A spring-loaded 12 mm locking pin holds a swivelling rail in position, and this part guides the pin through a carriage of two 3 mm plates with 38 mm between them, each with a reamed 20 mm hole. From the rear plate's outer face, the slotted plate that the pin enters begins at 83 mm; the pin has a 6 mm stem to the rear, a travel of 7 mm, and a spring 11.5 mm in diameter and 18 mm long that presses it forward from a seat at 4 mm. The pin is loaded sideways with 1.4 kN, and pegs on the rail strike the guide between 75 and 83 mm to end the swing. It works in wet dust; 300 are needed a year.

The side load sits well in front of the carriage, so the guide must support the pin almost up to the slot. It is 82 mm long and ends 1 mm short of the slotted plate. The pin is then sheared there and hardly bent.

It is turned from free-cutting steel and zinc plated. Both ends are 19.98 mm to fit the reamed holes. Between the plates it steps up to about 24 mm over 38 mm, so the plates trap it without screws or welds.

The nose stands 38 mm out of the front plate. As a 20 mm tube with a 12 mm bore it sees about 80 MPa at 1.4 kN, and its outside takes the pegs.

A 4 mm floor at the rear seats the spring and stops the pulled pin. It has a 6.5 mm hole for the stem. The main bore is drilled flat, then reamed.

The model, in FreeCAD:

```python
"""Index guide."""

import FreeCAD as App
import Part
from FreeCAD import Vector

MAST_Y = 280  # the middle between the two plates, on the same scale as BRIDGE_Y
PLATE_T = 3
PLATE_GAP = 38
BRIDGE_Y = 341  # the near face of the slotted plate
INDEX_D = 12
INDEX_STEM_HOLE = 6.5
INDEX_NOSE = 20
INDEX_FLOOR = 4
PLATE_OUT = PLATE_GAP / 2 + PLATE_T
INDEX_L = BRIDGE_Y - 1 - MAST_Y + PLATE_OUT


def half_section(*points):
    """The outline of a turned piece, as (radius, z)."""
    corners = [Vector(x, 0, z) for x, z in points]
    return Part.Face(Part.makePolygon(corners + corners[:1]))


r, stem, front = INDEX_NOSE / 2 - 0.01, INDEX_STEM_HOLE / 2, PLATE_T + PLATE_GAP
guide = half_section((stem, 0), (r - 0.5, 0), (r, 0.5), (r, PLATE_T), (r + 2, PLATE_T), (r + 2, front), (r, front), (r, INDEX_L - 0.5),
                     (r - 0.5, INDEX_L), (INDEX_D / 2, INDEX_L), (INDEX_D / 2, INDEX_FLOOR), (stem, INDEX_FLOOR)).revolve(
                         Vector(0, 0, 0), Vector(0, 0, 1), 360)

result = guide
Part.show(result)
```
